- Job: part a welding transformer's case from the aluminium deck that it hangs from. The case has its own earth cable, and no second metal path is wanted.
- Datum: the transformer's front top edge, at mid-width; lengths run to the rear.
- Transformer top: 125 mm wide, 289 mm long.
- Deck: 160 mm wide between two side plates, from 40 mm ahead of the datum to 247 mm behind it. It stands 3 mm above the transformer.
- Four M10 bolts pass at 50 and 225 mm, 35 mm either side of the middle, each pulling with about 12.5 kN. Insulating cups, 22 mm wide under the heads, keep them off the deck.
- The transformer weighs about 30 kg and is swung by a robot.
- Damp air and metal dust. One per gun, 150 a year.

Each bolt's 12.5 kN spreads from its cup through the 20 mm deck to a ring some 45 mm across, about 1,500 mm², so the sheet bears about 8 MPa there. It must not creep at that, or the bolts go slack and the transformer works loose. Phenolic laminate holds its thickness; a soft plastic sheet would be a poor choice here.

It is a 3 mm sheet, routed to 281 × 159 mm. The width is the deck's less 0.5 mm each side, so it slips between the side plates. It reaches 17 mm past the transformer on both sides, which keeps metal dust from bridging the gap there.

It starts 17 mm ahead of the transformer's front edge and ends 17 mm behind the deck's rear edge. A 245 mm sheet, flush with the transformer in front and 2 mm short of the deck's rear edge, would leave only its 3 mm edge to part case and deck at these two ends, and metal dust that settles there can bridge that. The four holes are 11 mm, plain clearance for M10. The corners have a 2 mm radius.

CAD program (CadQuery, mm):

```python
"""Deck insulator. x runs to the rear and starts 365 mm ahead of the datum; z = 0 is the transformer's top."""

import cadquery as cq

CLEAR = {3: 3.4, 4: 4.5, 5: 5.5, 6: 6.6, 8: 9, 10: 11, 12: 13.5}
SHEET = 3  # insulation
SIDE_IN = 80
TRAFO_X = 365
MOUNT_X, MOUNT_Y = (415, 590), (-35, 35)
DECK_X = (325, 612)
DUST_REACH = 17  # past the case's front edge and the deck's rear edge, so that metal dust can't bridge the sheet's edge

MOUNTS = [(x, y) for x in MOUNT_X for y in MOUNT_Y]


def make_deck_insulator():
    x0, x1 = TRAFO_X - DUST_REACH, DECK_X[1] + DUST_REACH
    return (
        cq.Workplane("XY")
        .moveTo((x0 + x1) / 2, 0)
        .rect(x1 - x0, 2 * (SIDE_IN - 0.5))
        .extrude(SHEET)
        .edges("|Z")
        .fillet(2)
        .cut(cq.Workplane("XY").pushPoints(MOUNTS).circle(CLEAR[10] / 2).extrude(SHEET))
    )


result = make_deck_insulator()
```
